- The curved outer sheet of a grill's hinged hood, from its front edge over the top to the rear.
- Datum: middle of the firebox rim's top; y to the rear, z up.
- Flat side plates, 707 mm apart, will be cut to its curve and welded on.
- Hinge axis: y = 137, z = 102. Opening, the skin swings over a fixed rear wall whose top corner is at (193, 250). Shut, at least 40 mm stays open there for exhaust.
- Bumpers 12 mm across, at x = ±280, y = -251, hold the front edge at z = 6.2.
- Handle brackets bolt to an upright flat face at y = -259, covering z = 10 to 66, with M5 screws at x = ±332, z = 23 and 55.
- A thermometer 82 mm across, with an M10 stem, goes in the front, in the middle.
- Free height over the middle of the grates (z = -2): 250 mm or more.
- Rain on hot metal; lifted with up to 50 N.
- 2,000 a year, too few for a large press tool.

Without a press tool the curve must be rolled, so the skin has a single outside radius of 320 mm. It is 1.2 mm stainless 304, which needs no coating in heat and rain. The top stands at z = 302 and leaves about 300 mm over the grates.

The front is folded: an upright face up to z = 82 for the handle brackets, and a 20 mm lip turned in at the bottom. The lip stiffens the edge that people lift and sits on the bumpers. A short flat between the upper fold and the curve separates folding from rolling.

The rear edge ends at (151, 284). That leaves about 53 mm for exhaust. It is 182 mm from the hinge axis, while the fixed wall's corner is at 158 mm, so the skin swings clear.

The small bracket holes are laser-cut in the flat. The 10.5 mm thermometer hole lies in the curve and is drilled after rolling, so that the rolls don't distort it.

The model, in CadQuery:

```python
"""Hood skin."""

from math import cos, radians, sin
import cadquery as cq

WIDTH = 710
SHEET = 1.2
STOUT = 1.5
BOLT_HOLE = 5.5
HANDS = (-1, 1)  # left, right
HOOD_R, HOOD_CENTRE, HOOD_ARC, HOOD_FRONT = 320, (45, -18), (20, 108), -259
BUMPER_H = 5
HOOD_LIP = 20
HOOD_BOTTOM = SHEET + BUMPER_H
DIAL_ANGLE = 30
DIAL_HOLE = 10.5
HANDLE_Z = 46
LUG_X = 332
LUG_SCREWS = (9, -23)


def on_hood(angle, along=0, depth=0):
    """A point on the hood's curve, or so far along its tangent there, at a depth below the outer face."""
    a = radians(angle)
    r = HOOD_R - depth
    return (HOOD_CENTRE[0] - r * cos(a) + along * sin(a), HOOD_CENTRE[1] + r * sin(a) + along * cos(a))


def hood_crease(depth=0):
    """Where the hood's front tangent meets the upright front, at a depth below the outer face."""
    start = on_hood(HOOD_ARC[0], depth=depth)
    return on_hood(HOOD_ARC[0], (HOOD_FRONT + depth - start[0]) / sin(radians(HOOD_ARC[0])), depth)


def bends(depth):
    """Selects the crease and the bottom corner on the face at this depth."""
    return cq.selectors.NearestToPointSelector((0, *hood_crease(depth))) + cq.selectors.NearestToPointSelector(
        (0, HOOD_FRONT + depth, HOOD_BOTTOM + depth)
    )


HOOD_MIDDLE = sum(HOOD_ARC) / 2

skin = (
    cq.Workplane("YZ")
    # outer face, from the rear edge down to the lip
    .moveTo(*on_hood(HOOD_ARC[1], 8))
    .lineTo(*on_hood(HOOD_ARC[1]))
    .threePointArc(on_hood(HOOD_MIDDLE), on_hood(HOOD_ARC[0]))
    .lineTo(*hood_crease())
    .lineTo(HOOD_FRONT, HOOD_BOTTOM)
    .lineTo(HOOD_FRONT + HOOD_LIP, HOOD_BOTTOM)
    # inner face, back up to the rear edge
    .lineTo(HOOD_FRONT + HOOD_LIP, HOOD_BOTTOM + SHEET)
    .lineTo(HOOD_FRONT + SHEET, HOOD_BOTTOM + SHEET)
    .lineTo(*hood_crease(SHEET))
    .lineTo(*on_hood(HOOD_ARC[0], depth=SHEET))
    .threePointArc(on_hood(HOOD_MIDDLE, depth=SHEET), on_hood(HOOD_ARC[1], depth=SHEET))
    .lineTo(*on_hood(HOOD_ARC[1], 8, SHEET))
    .close()
    .extrude(WIDTH / 2 - STOUT, both=True)
    .edges(bends(0))
    .fillet(2 * SHEET)
    .edges(bends(SHEET))
    .fillet(SHEET)
)

lug_bolts = (
    cq.Workplane("XZ", origin=(0, HOOD_FRONT, 0))
    .pushPoints([(h * LUG_X, HANDLE_Z + z) for h in HANDS for z in LUG_SCREWS])
    .circle(BOLT_HOLE / 2)
    .extrude(8, both=True)
)

dial = cq.Plane(
    origin=(0, *on_hood(DIAL_ANGLE)),
    xDir=(1, 0, 0),
    normal=(0, -cos(radians(DIAL_ANGLE)), sin(radians(DIAL_ANGLE))),
)
dial_hole = cq.Workplane(dial).circle(DIAL_HOLE / 2).extrude(8, both=True)

result = skin.cut(lug_bolts).cut(dial_hole)
```
